Datum: centre of the cleaner on the pool floor; nose to −y; mm.
- Top cover of a pool cleaner, seen and touched by the owner. 40,000 a year.
- Stands on a flat roof at z 131, with 2.9 × 13 tapping screws from below, through 3 mm of roof, at (±29, −42) and (±29, 28).
- Handle frame round it: inner edge at y −86.7 in front, about x ±50 at y −17. The grip's inner edge is at y 107.5, z 153.5; fingers need 25 mm in front of it.
- A sealed neck below, top at z 143.5, carries a charge socket at y −42, a button at −25.5 and a lamp at −5. A soft pad from y −54 to −12.7, 18.6 wide narrowing to 5, covers socket and button; its 2.3 thick flange must be squeezed by 0.3. Its front end lifts as the socket's cover, and snaps under the sides of the opening with beads 21 across. A light strip runs from y −12.3 to 16, 4.6 wide narrowing to 2.8.
- Air leaves by a 16 mm roof hole at y 46, under a 25.6 mm cap that lifts 3 on a 6.3 mm stem.
- Sun, chlorine, 6 N finger pushes.

This cover joins three things that come up from below: controls, light and air. ASA keeps its colour in the sun, and injection moulding gives the curved skin with its bosses.

The skin is 2.5 mm thick with its flat at z 148. That leaves 2.0 mm over the neck, so the pad's 2.3 mm flange is squeezed by 0.3. The openings for pad and light strip are bevelled at the top, and the pad has 0.6 mm of play, but 2.1 in front, where a fingernail lifts the socket's cover.

Behind the flat the skin falls to about z 134, which makes the room for fingers under the grip. A round mound rises there to z 151.5 as the cap's seat. Below it, a chimney reaches down to the roof and leads the air to four 3 mm holes round the stem's guide.

Four bosses stand on the roof and take the screws from below, so no screw shows.

CAD program (build123d, mm):

```python
"""Deck."""

import math
from build123d import *

DRAFT, PIN_DRAFT = 1, 0.6
SMALL_PILOT = 2.3
SMALL_BOSS = 6.4
ROOF = 131
HULL_CORNERS = [(1.5, None), (None, 1.5), (5, 5), (5, 5), (1.5, None), (None, 1.5)]
STEP_Y, DECK_TOP, DECK_T = 27, 148, 2.5
STEP_REAR = 40
FRAME_RIDGE = [(0, -86.7, 144), (32, -85, 144), (39, -73.5, 145.5), (46.3, -60, 147), (49.8, -17, 149), (51.8, STEP_Y, 150.5), None, (51.8, STEP_Y + 1, 150.6), (48, 67, 153.5), (39, 108, 157), (0, 109, 157.5)]
FRAME_CORNERS = [(2.5, 2.5), (3, 3), (0, 0), (0, 0), (10, 10)]
DECK_LIP = [*FRAME_RIDGE[:5], (51.8, STEP_Y - 0.5, 150.4), None, (45.6, STEP_REAR - 1, 145.6), (43, 61, 139), (29, 81, 134.1), (0, 83, 134.1)]
DECK_FOOT = [(0, -76, 141.5), (28, -75.5, 141.5), (36.5, -59.5, 142), (44, -39, 142.5), (45.7, -5, 143), (44.5, STEP_Y + 3, 145), None, (43.3, STEP_REAR - 2, 145), (40.5, 59, 138.7), (27, 78, 133.8), (0, 80, 133.8)]
DECK_EDGE = [(0, -71.8, 147), (27, -71.4, 147), (34.7, -54.5, 147.5), (41, -37, 147.8), (43.3, -5, 147.8), (42.3, STEP_Y + 1, 147.3), None, (41, STEP_REAR - 4, 146.9), (36.5, 54, 145.3), (25, 67, 143.5), (0, 69, 143.5)]
DECK_FLAT = [(0, -62), (18, -62), None, (26, -36), None, (26, 20), None, (25, 25), None, (16, 36), (0, 36)]
DECK_SCREWS = [(x, y) for x in (-29, 29) for y in (-42, 28)]
PAD_PLAY = 0.6
PAD = [(9.3, -54), (9.3, -23.5), (2.5, -12.7)]
GUIDE, PAD_BEVEL = [(2.3, -12.3), (1.4, 16)], 0.7
VENT_Y = 46
VENT_SEAT = 151.5
VENT_D = 26
VENT_BLEND = 3
VENT_STEM, VENT_LIFT = 12, 3
CENTRE = [(0, 0)]


def ring(half):
    """Control points of a closed line, from its right half."""
    half = [Vector(p) if p else (Vector(half[k - 1]) + Vector(half[k + 1])) / 2 for k, p in enumerate(half)]
    loop = half + [Vector(-p.X, p.Y, p.Z) for p in half[-2:0:-1]]
    return [p if k % 2 else p * 2 - (loop[k - 1] + loop[k + 1]) / 2 for k, p in enumerate(loop)]


def inset(line, by, up=0.0, z=None, like=None):
    """A line moved inward in plan, and up or to the height z."""
    like, out = like or line, []
    for k, p in enumerate(line):
        a, b = (Vector(u.Y - v.Y, v.X - u.X).normalized() for u, v in ((like[k - 1], like[k]), (like[k], like[(k + 1) % len(line)])))
        q = p + (a + b) * (by / (1 + a.dot(b)))
        out.append(Vector(q.X, q.Y, p.Z + up if z is None else z))
    return out


def level(line, z):
    return [Vector(p.X, p.Y, z) for p in line]


def net(lines):
    """Control rows from crease lines, with the belly line (or None) between each two."""
    rows = list(lines)
    for k in range(1, len(rows), 2):
        middle = [(a + b) / 2 for a, b in zip(rows[k - 1], rows[k + 1])]
        rows[k] = [p * 2 - m for p, m in zip(rows[k], middle)] if rows[k] else middle
    return rows


def toward(corner, p, reach):
    return p if reach is None else corner + (p - corner) * min(reach / (p - corner).length, 0.8)


def bands(rows, soft):
    """The rows in threes: a band for each facet, and one for each crease that is rounded."""
    soft, out = [0, *soft, 0], []
    for k in range(1, len(rows), 2):
        start, end = ([toward(c, p, soft[(k + way) // 2]) for c, p in zip(rows[k + way], rows[k])] for way in (-1, 1))
        if soft[k // 2]:
            out.append([out[-1][-1], rows[k - 1], start])
        out.append([start, rows[k], end])
    return out


def straight(*lines):
    return [list(pair) for pair in zip(lines, lines[1:])]


def arcs(line, corners):
    """A line in threes of control points; corners: how far each corner of the right half is rounded, before and after."""
    corners, out = corners + [c[::-1] for c in corners[::-1]], []
    for k, (before, after) in enumerate(corners):
        middle, corner, following = line[2 * k], line[2 * k + 1], line[(2 * k + 2) % len(line)]
        if before is not None:
            out.append([toward(line[2 * k - 1], middle, corners[k - 1][1]), middle, toward(corner, middle, before)])
        if (before, after) != (0, 0):
            out.append([toward(corner, middle, before), corner, toward(corner, following, after)])
    return out


def outline(line, corners=HULL_CORNERS):
    return Face(Wire([Edge.make_bezier(*three) for three in arcs(line, corners)]))


def skin(strips, corners=HULL_CORNERS):
    """The solid lofted through these bands of lines: closed on itself, or by a flat face at each end."""
    faces = [Face.make_bezier_surface(list(patch)) for strip in strips for patch in zip(*(arcs(line, corners) for line in strip))]
    if strips[0][0] != strips[-1][-1]:
        faces += [outline(strips[0][0], corners), outline(strips[-1][-1], corners)]
    return Solid(Shell(faces)).fix()


def moved(places, x, y):
    return [(x + u, y + v) for u, v in places]


def mirrored(half):
    return half + [(-x, y) for x, y in half[::-1]]


def lean(length, draft=DRAFT):
    return abs(length) * math.tan(math.radians(draft))


def boss(d, tip, root, places=CENTRE, mode=Mode.ADD):
    """Round bosses or cored holes along z: d across at the tip, growing toward the root."""
    radii = (d / 2, d / 2 + lean(root - tip))
    with Locations(*[(x, y, (tip + root) / 2) for x, y in places]):
        Cone(*(radii if tip < root else radii[::-1]), abs(root - tip), mode=mode)


def rod(d, start, end, places=CENTRE, mode=Mode.ADD):
    with Locations(*[(x, y, (start + end) / 2) for x, y in places]):
        Cylinder(d / 2, abs(end - start), mode=mode)


def hole(d, start, end, places=CENTRE):
    rod(d, start, end, places, Mode.SUBTRACT)


def pilot(d, mouth, floor, places=CENTRE, mode=Mode.SUBTRACT):
    """Cored holes for tapping screws: d across at half their depth."""
    radii = [d / 2 + lean(mouth - floor, PIN_DRAFT) * side / 2 for side in (1, -1)]
    with Locations(*[(x, y, (mouth + floor) / 2) for x, y in places]):
        Cone(*(radii if mouth < floor else radii[::-1]), abs(mouth - floor), mode=mode)


def shape(points, r=0, grow=0, at=Plane.XY):
    """A polygon with rounded corners (one radius, or one for each), grown or shrunk all round."""
    points = [(p.X, p.Y) for p in inset([Vector(p) for p in points], -grow)]
    with BuildSketch(at) as sketch:
        Polygon(*points, align=None)
        for corner, radius in zip(points, r if isinstance(r, list) else [r] * len(points)):
            if radius:
                fillet(sketch.vertices().sort_by_distance(corner)[0], radius)
    return sketch.sketch


def at_height(z):
    return Plane.XY.offset(z)


def turned(points):
    """The solid of this (radius, z) profile."""
    with BuildPart() as solid:
        with BuildSketch(Plane.XZ):
            Polygon(*points, align=None)
        revolve(axis=Axis.Z)
    return solid.part


def deck_lines():
    foot = ring(DECK_FOOT)
    return inset(ring(DECK_LIP), 0.45, -0.3, like=ring(FRAME_RIDGE)), foot, ring(DECK_EDGE), level(ring(DECK_FLAT), DECK_TOP)


def deck_middle():
    """Lines halfway through the deck's wall, from its lip to its flat."""
    lip, foot, edge, flat = deck_lines()
    return [inset(lip, 0.3, -DECK_T / 2, like=foot), inset(foot, 0.3, -1.2), inset(edge, 1.1, -DECK_T / 2), level(flat, DECK_TOP - DECK_T / 2)]


lip, foot, edge, flat = deck_lines()
lip_top, lip_foot, middle = inset(lip, 0.6, like=ring(FRAME_RIDGE)), inset(lip, 0, -DECK_T, like=foot), deck_middle()
top = bands(net([lip_top, None, foot, None, edge, inset(net([edge, None, flat])[1], 0, 0.15), flat]), [0.5, 0.6])
below = straight(level(flat, DECK_TOP - DECK_T), inset(edge, 2.2, -DECK_T), inset(foot, 1.8, -DECK_T), inset(foot, -1, -DECK_T), lip_foot, lip, lip_top)
vent = [(0, VENT_Y)]
with BuildPart() as mound:
    with BuildSketch(Plane.XZ):
        with BuildLine():
            Polyline((VENT_D / 2, VENT_SEAT), (0, VENT_SEAT), (0, 140), (21, 140), (21, 143.2))
            ThreePointArc((21, 143.2), (16, 146.8), (VENT_D / 2, VENT_SEAT))
        make_face()
    revolve(axis=Axis.Z)
with BuildPart() as deck:
    add(skin(below + top, FRAME_CORNERS))
    add(Pos(0, VENT_Y) * mound.part - skin(straight(level(middle[1], 120), *middle[1:]), FRAME_CORNERS))
    add(Pos(0, VENT_Y) * turned([(0, 135), (19, 135), (18.8, 141.3), (14.4, 144.9), (12.8, 147.2), (0, 147.2)]), mode=Mode.SUBTRACT)
    boss(22.5, ROOF, VENT_SEAT - 3, vent)  # air chimney
    boss(18.5, VENT_SEAT - DECK_T, ROOF, vent, Mode.SUBTRACT)
    boss(10.6, VENT_SEAT - VENT_STEM + VENT_LIFT, VENT_SEAT - 1, vent)
    boss(7.2, VENT_SEAT + 1, VENT_SEAT - VENT_STEM, vent, Mode.SUBTRACT)
    hole(3, VENT_SEAT - DECK_T, VENT_SEAT, moved([(5.1, 5.1), (-5.1, 5.1), (5.1, -5.1), (-5.1, -5.1)], 0, VENT_Y))
    boss(SMALL_BOSS, ROOF, DECK_TOP - 1.5, DECK_SCREWS)
    pilot(SMALL_PILOT, ROOF, DECK_TOP - 3.5, DECK_SCREWS)
    # bevelled opening for the pad, with finger room in front, and slot for the light guide
    for points, corners, play in (([(PAD[0][0], PAD[0][1] - 1.5), *PAD[1:]], [4, 3, 0, 0, 3, 4], PAD_PLAY), (GUIDE, [0, 1.3, 1.3, 0], 0.15)):
        steps = ((DECK_TOP - DECK_T - 1, 0), (DECK_TOP - PAD_BEVEL, 0), (DECK_TOP + PAD_BEVEL, 2 * PAD_BEVEL))
        loft([shape(mirrored(points), [r and r + grow for r in corners], play + grow, at_height(z)) for z, grow in steps], ruled=True, mode=Mode.SUBTRACT)
    fillet(deck.faces().filter_by(GeomType.TORUS).edges().filter_by_position(Axis.Z, ROOF, VENT_SEAT - 1), VENT_BLEND)

result = deck.part
```
